- Pump cylinder for warm oil; five work side by side on one drive. Each must deliver 2.5 ml in a 35 mm stroke, with something in reserve.
- Datum: the flat face of a valve block, with a 4.2 mm port on the axis. An O-ring, 12 mm bore and 1.5 mm cord, lies there in a recess 15.2 mm across and 1.15 mm deep.
- A carrier block reaches from the datum to 50 mm. It has a 16 mm bore, with a recess 19.5 mm across in its first 3 mm, and is bolted to the valve block.
- A plate on the drive stops against the carrier's far face and must not strike the cylinder.
- The piston starts 0.5 mm from the datum. Its rear seal groove ends 9 mm behind its tip.
- 7 bar in use, 20 bar rated; 80 °C; alcohol.
- 750 a year.

The dose settles the bore. 2,500 mm³ over 35 mm needs 71.4 mm², or 9.5 mm across; a 10 mm bore gives 2.75 ml. All five share one stroke, so equal bores mean equal doses. I turn and ream each in one chucking, then grind the bore. 316 suits oil, alcohol and sliding rubber rings.

The outside is 15.96 mm, a sliding fit in the carrier, which leaves a wall of nearly 3 mm. A collar, 19 mm across and 3 mm long, fills the recess, so bolting up the carrier traps the barrel without screws. The collar's face also covers the O-ring. At 20 bar the ring area pushes back with 2 x 103 = 206 N, and the collar's shoulder takes it.

Length is 49.8 mm, so the drive's plate meets the carrier first. At full draw the rear seal groove ends at 44.5 mm, inside the straight bore, which runs to 49.3 mm. The chamfer beyond lets the rings in uncut.

The part in CadQuery (millimetres):

```python
"""Barrel."""

import cadquery as cq

LEAD_IN = 0.5
BARREL_L = 50
BARREL_D = 16
BARREL_BORE = 10
BARREL_COLLAR = (19, 3)

r, bore_r, (collar, collar_l) = BARREL_D / 2 - 0.02, BARREL_BORE / 2, BARREL_COLLAR

result = (
    cq.Workplane("XZ")
    .polyline([
        (bore_r, 0),
        (collar / 2, 0),
        (collar / 2, collar_l),
        (r, collar_l),
        (r, BARREL_L - 0.7),
        (r - LEAD_IN, BARREL_L - 0.2),
        (bore_r + LEAD_IN, BARREL_L - 0.2),
        (bore_r, BARREL_L - 0.7),
    ])
    .close()
    .revolve(360, (0, 0, 0), (0, 1, 0))
)
```
